Inside a robot's elbow, two sections of wiring and air hose meet and must be held, 450 a year. From the elbow axis, x forward, y left, z up, there are ledges at z = 114, 10 thick, from x = 108 forward and y = ±37 outward, with M4 threads at x = 118, y = ±43.5, a lid at z = 127 over an opening from x = 16 to 208 and y = −51 to 51, and a motor below z = 25; the panel plugs need cut-outs of 7.5 × 19.5, 5.5 × 14.5 and 5.5 × 20.5 at y = 43.5, 21 and 32, z = 93, and two M14 hose unions sit at y = −17 and 5, z = 88, all in a panel at most 2 mm thick whose front face is at x = 104. A cable clamp must hold the bundle on the forearm's roll axis, z = 65, at x = 24, its tab lying at z = 57.5 with an M5 screw at y = −14.5; the bundle tugs with up to 10 N, and the whole set must lift out from above. Right over this clamp, at x = 30, y = 1, z = 91 to 110, the arm harness has its own, on an M5 screw driven from above, and the bundle runs on to a clamp in the forearm with only 4 mm of slack.

Everything hangs from the two ledges, by two screws reached from above. The set does not rise on those alone: the arm harness's clamp stands right over the bundle's, the power plug sits under the left ledge, and the bundle has only 4 mm of slack. So both clamps are opened and the forearm's plugs and hoses pulled off first; then the bracket, 100 wide, is moved back until its power plug clears the ledge, and raised until the plug is above it. The tongue ends only 1.5 mm inside the opening's rear edge, so the bracket is then moved forward again, and lifted out through the 102 mm opening.

One strip of 2 mm DC01, laser cut, does it with two bends. Its ears lie on the ledges, a wall drops from them with the plug and union openings, and a tongue turns back to the clamp. The clamp's tab lies on the tongue at z = 57.5, which puts the bundle at the height of the roll axis and leaves more than 30 mm over the motor.

The tongue is the weak member: 23 wide and 79 long from clamp to wall. With 10 N it bends to 10 × 79 / 15.3 = 52 MPa, and DC01 yields at 140 or more. The wall is wide only where the openings are and narrows to the tongue below, which leaves room for the cables. The sheet is zinc plated.

CAD program (build123d, mm):

```python
"""Elbow plug bracket."""

import math
from collections import namedtuple
from build123d import *

CLEAR = {3: 3.4, 4: 4.5, 5: 5.5, 6: 6.6, 8: 9, 12: 14}


def ring(pcd, count, start=0, at=(0, 0)):
    return [(at[0] + pcd / 2 * math.cos(a), at[1] + pcd / 2 * math.sin(a)) for a in (math.radians(start + 360 * k / count) for k in range(count))]


def grid(us, vs):
    return [(u, v) for u in us for v in vs]


def oblong(u0, u1, v0, v1, r=0):
    return [(u0 + r, v0 + r, r), (u1 - r, v0 + r, r), (u1 - r, v1 - r, r), (u0 + r, v1 - r, r)]


MOTOR_FACE = {"J1": 156, "J3": 100, "J4": 181, "J5": 56, "J6": -56}
LIGHT_PLATE = 3
ELBOW_TOP = 127
LEDGE_TOP = 114
LEDGE_EDGE = 37
PLUG_WALL, PLUG_BRACKET_SCREWS = 104, grid((118,), (-43.5, 43.5))  # where the arm harness meets the forearm's
UNIONS_AT = grid((-17, 5), (88,))
SHEET = 2
Clamp = namedtuple("Clamp", "link bore way level screw toward sheet", defaults=(0,))
CLAMPS = {"base": Clamp("base", 17, "-Z", 62, (8, 96), 270), "shoulder": Clamp("shoulder", 17, "-Y", -122, (48, 368), -30),
          "arm": Clamp("upper arm", 15, "-Y", -100, (-62, 452), -15), "J4": Clamp("elbow", 11, "+Z", 57.5, (24, -14.5), 90, SHEET),
          "elbow": Clamp("elbow", 15, "+Z", 91, (30, 17.5), 270), "forearm": Clamp("forearm", 15, "+Z", -9, (-235, 16.5), 270),
          "J1 lower": Clamp("base", 13, "-X", 8.5, (-15.5, 38), 0, LIGHT_PLATE), "J1 upper": Clamp("shoulder", 17, "-Y", 10.5, (-17.5, 268), 0, LIGHT_PLATE)}
UNION_HOLE = 14.2
ELBOW_PLUGS = {"power": ("Micro-Fit 2x6", (7.5, 19.5), (43.5, 93)), "encoders": ("DF11 12", (5.5, 14.5), (21, 93)), "hand": ("DF11 18", (5.5, 20.5), (32, 93))}
WAYS = {"+X": (1, 0, 0), "-X": (-1, 0, 0), "+Y": (0, 1, 0), "-Y": (0, -1, 0), "+Z": (0, 0, 1), "-Z": (0, 0, -1)}


def spot(way, level, at=(0, 0)):
    """The point (u, v) on the face that looks along way. A slanted face is given as a Plane."""
    if isinstance(way, Plane):
        return way.from_local_coords((*at, level))
    u, v = at
    return Vector({"X": (level, u, v), "Y": (u, level, v), "Z": (u, v, level)}[way[1]])


def seat(way, level, at=(0, 0), turn=0):
    """The plane at that point, its x turned from u toward v."""
    toward = spot(way, 0, ring(2, 1, turn)[0]) - spot(way, 0)
    return Plane(spot(way, level, at), x_dir=toward, z_dir=way.z_dir if isinstance(way, Plane) else WAYS[way])


def shifted(points, by, turn=0):
    c, s = math.cos(math.radians(turn)), math.sin(math.radians(turn))
    return [(by[0] + c * u - s * v, by[1] + s * u + c * v, *r) for u, v, *r in points]


def tangents(outline):
    """The outward direction, as an angle, of the straight that leaves each circle."""
    return [math.atan2(b[1] - a[1], b[0] - a[0]) - math.acos((a[2] - b[2]) / math.dist(a[:2], b[:2])) for a, b in zip(outline, outline[1:] + outline[:1])]


def corners(outline):
    """Start, middle and end of the arc on each circle."""
    out, angles = [], tangents(outline)
    for (u, v, r), a, b in zip(outline, angles[-1:] + angles, angles):
        sweep = (b - a) % math.tau if r >= 0 else -((a - b) % math.tau)
        out.append([(u + r * math.cos(a + sweep * f), v + r * math.sin(a + sweep * f)) for f in (0, 0.5, 1)])
    return out


def flat(outline):
    """The outline as a face on the XY plane."""
    if len(outline) == 1:
        return Face(Wire.make_circle(outline[0][2], Plane((*outline[0][:2], 0))))
    arcs, edges = corners(outline), []
    for (_, _, r), arc, following in zip(outline, arcs, arcs[1:] + arcs[:1]):
        if r:
            edges.append(Edge.make_three_point_arc(*arc))
        edges.append(Edge.make_line(arc[2], following[0]))
    return Face(Wire(edges))


def prism(outline, way, start, end, draft=0, edge=0, root=0):
    """The outline extruded along way from start to end, with draft; edge rounds the far end and root the near one."""
    if not isinstance(way, Plane) and way in ("-X", "+Y", "-Z"):
        outline = [(u, -v, r) for u, v, r in reversed(outline)]
    with BuildPart() as body:
        extrude(flat(outline), abs(end - start), dir=(0, 0, 1), taper=draft)
        if edge:
            fillet(body.faces().sort_by(Axis.Z)[-1].edges(), edge)
        if root:
            fillet(body.faces().sort_by(Axis.Z)[0].edges(), root)
    return seat(way, start) * body.solid()


def rods(d, way, start, end, points=((0, 0),), draft=0):
    return [prism([(*p, d / 2)], way, start, end, draft) for p in points]


def round_holes(d, points):
    return [[(*p, d / 2)] for p in points]


def plug_windows(plugs):
    return [shifted(oblong(-wide / 2, wide / 2, -high / 2, high / 2, 0.3), at) for _, (wide, high), at in plugs.values()]


def bend_angles(path):
    headings = [math.atan2(b[1] - a[1], b[0] - a[0]) for a, b in zip(path, path[1:])]
    return headings, [(b - a + math.pi) % math.tau - math.pi for a, b in zip(headings, headings[1:])]


def strip(path, thick):
    """The section of bent sheet about its middle line, with an inside radius of one thickness."""
    def beside(point, heading, by):
        return point[0] - by * math.sin(heading), point[1] + by * math.cos(heading)

    headings, turns = bend_angles(path)
    bends = [(beside(p, h + t / 2, math.copysign(1.5 * thick, t) / math.cos(t / 2)), t) for p, h, t in zip(path[1:], headings, turns)]
    right, left = ([(*beside(path[0], headings[0], s * thick / 2), 0), *((*c, 2 * thick if s * t < 0 else -thick) for c, t in bends), (*beside(path[-1], headings[-1], s * thick / 2), 0)] for s in (-1, 1))
    return right + left[::-1]


BRACKET_THICK = 5
BRACKET_HALF = 50
BRACKET_WEB = MOTOR_FACE["J4"] + BRACKET_THICK / 2
PLUG_BRACKET_PATH = [(17.5, CLAMPS["J4"].level - SHEET / 2), (PLUG_WALL - SHEET / 2, CLAMPS["J4"].level - SHEET / 2), (PLUG_WALL - SHEET / 2, LEDGE_TOP + SHEET / 2), (125, LEDGE_TOP + SHEET / 2)]
PLUG_BRACKET_WINDOWS, TONGUE, PLUG_WALL_EDGES = round_holes(UNION_HOLE, UNIONS_AT) + plug_windows(ELBOW_PLUGS), (-32, -9), (77, 107)


def plug_bracket_outline(bottom, top):
    (right, left), (low, high), half, ear = TONGUE, PLUG_WALL_EDGES, BRACKET_HALF, LEDGE_EDGE
    return [(right, bottom, 0), (left, bottom, 0), (left + 8, low - 8, -8), (half - 3, low + 3, 3), (half, top, 0), (ear, top, 0), (ear - 2, high + 2, -2),
            (2 - ear, high + 2, -2), (-ear, top, 0), (-half, top, 0), (5 - half, low + 15, 5), (right - 5, low - 10, -5)]


with BuildPart() as bracket:
    add(prism(strip(PLUG_BRACKET_PATH, SHEET), "+Y", -BRACKET_HALF - 1, BRACKET_HALF + 1))
    add(prism(plug_bracket_outline(0, ELBOW_TOP), "+X", 0, BRACKET_WEB), mode=Mode.INTERSECT)
    add([prism(window, "+X", PLUG_WALL - SHEET, PLUG_WALL) for window in PLUG_BRACKET_WINDOWS], mode=Mode.SUBTRACT)
    add(rods(CLEAR[4], "+Z", 0, ELBOW_TOP, PLUG_BRACKET_SCREWS) + rods(CLEAR[5], "+Z", 0, ELBOW_TOP, [CLAMPS["J4"].screw]), mode=Mode.SUBTRACT)

result = bracket.part
```
